Each thruster of an underwater drone hangs on one strut, which also hides its cable; with three thrusters, 450 struts are needed a year. Measured from the propeller's axis, the strut sits in a motor housing from 7.5 to 16 mm and in a plastic duct from 28.5 to 42.5 mm, in seats 10.2 mm across with a flat 4.4 mm from the centre, which faces along the propeller's axis. The propeller pushes 24 N and twists with up to 0.22 N m, both ways, in sea water, and a 6 mm cable comes in at the duct's end, on some thrusters in a bend of about 19 mm radius from the flat's side.

The seats set a 10 mm rod 35 mm long, with a flat 4.3 mm from its centre as a key. That leaves 0.1 mm all round for adhesive.

A 7 mm bore passes the cable with room for potting. It leaves 1.5 mm of wall, and 0.8 mm behind the flat. The worst section is at the duct's mouth: 24 N × 28.5 mm = 684 N mm from thrust and 220 N mm from torque across it, on about 68 mm³, give 11 MPa. 6061-T6 carries that many times over.

A slot 6.2 mm wide and 9 mm high on the flat's side lets the cable curve in. It ends 5 mm below the duct's mouth, so the free length keeps its full section. The ends are chamfered to enter their seats.

The piece is drilled and parted off 10 mm bar. Flat and slot are on one side, so one milling set-up does both. Anodising protects it in sea water.

The model, in CadQuery:

```python
"""Strut. Its foot, the duct's end, is at z = 0, 42.5 from the propeller's axis, which lies toward +z.
Its flat, toward +x, keys it in both seats; the slot lets the cable curve in at its foot."""

import cadquery as cq

STRUT_D = 10
STRUT_L = 35
STRUT_BORE = 7
STRUT_FLAT = 4.3
STRUT_SLOT = (6.2, 9)

strut = (
    cq.Workplane("XY")
    .circle(STRUT_D / 2)
    .extrude(STRUT_L)
    .edges("%CIRCLE")
    .chamfer(0.4)
    .faces(">Z")
    .workplane()
    .hole(STRUT_BORE)
)
flat = (
    cq.Workplane("YZ")
    .workplane(offset=STRUT_FLAT)
    .rect(2 * STRUT_D, 3 * STRUT_L)
    .extrude(STRUT_D)
)
slot = (
    cq.Workplane("YZ")
    .slot2D(2 * STRUT_SLOT[1], STRUT_SLOT[0], angle=90)
    .extrude(STRUT_D)
)

result = strut.cut(flat).cut(slot)
```
